- The barrel is the pressure tube of an air cylinder. A sealed piston runs in it at up to 500 mm/s.
- Datum: one end face. The two end blocks bear on faces 140.2 mm apart, with 35 kN.
- Each block has a 38 mm h8 spigot that enters the bore by 5 mm and carries an O-ring, 39.0 mm outside before the barrel goes on.
- Piston: 38.1 mm U-cups, 38.6 mm over their free lips, and a PTFE guide band.
- Magnets in the piston must trip reed switches that lie on the outside.
- Four clamping rods, 6.35 mm over their threads, pass with their axes 25.7 mm from the barrel's.
- Pressure: 17.2 bar.
- Shop air, indoors. 1,200 a year.

The magnets must work through the wall, so the tube cannot be ordinary steel. Drawn 6063-T6 needs only its ends faced and chamfered on a lathe. The bore is honed, hard anodised and polished, and finishes at 38.1 mm H8 and Ra 0.4 for the seals.

An outside diameter of 44.45 mm leaves 0.28 mm to the rods' threads. The 3.2 mm wall sees 10 MPa of hoop stress at 17.2 bar.

Each bore mouth opens at 20 degrees to 39.2 mm, wider than both the O-ring and the cups' lips, so neither is cut on entry. With a 0.1 mm outer edge break, 331 mm² of end face remains, and 35 kN loads it to 105 MPa.

CAD program (FreeCAD, mm):

```python
"""Barrel."""

import FreeCAD as App
import Part
from FreeCAD import Vector

INCH = 25.4
BORE = 1.5 * INCH
STROKE = 4 * INCH
GROOVE_DEPTH = 5
BUMPER_PROUD = INCH / 16
PISTON_L = INCH
BARREL_D = 1.75 * INCH
BLOCK_GAP = STROKE + PISTON_L + 2 * BUMPER_PROUD
BARREL_L = BLOCK_GAP + 2 * GROOVE_DEPTH
BARREL_LEAD, BARREL_LEAD_L = 0.55, 1.5  # 20 degrees; it opens to 39.2, for the O-ring of 39.0 and the cups of 38.6
BARREL_EDGE = 0.1  # leaves an end face of 331 mm2, which the tie rods' 35 kN load to 105 MPa


def turned(points):
    """Revolves the outline of (diameter, z) points about z."""
    outline = [Vector(d / 2, 0, z) for d, z in points]
    face = Part.Face(Part.makePolygon(outline + outline[:1]))
    return face.revolve(Vector(0, 0, 0), Vector(0, 0, 1), 360)


BARREL_MOUTH = [(BORE + 2 * BARREL_LEAD, 0), (BORE, BARREL_LEAD_L)]  # diameter, depth

end = [*reversed(BARREL_MOUTH), (BARREL_D - 2 * BARREL_EDGE, 0), (BARREL_D, BARREL_EDGE)]
barrel = turned(end + [(d, BARREL_L - z) for d, z in reversed(end)])

result = barrel
Part.show(result)
```
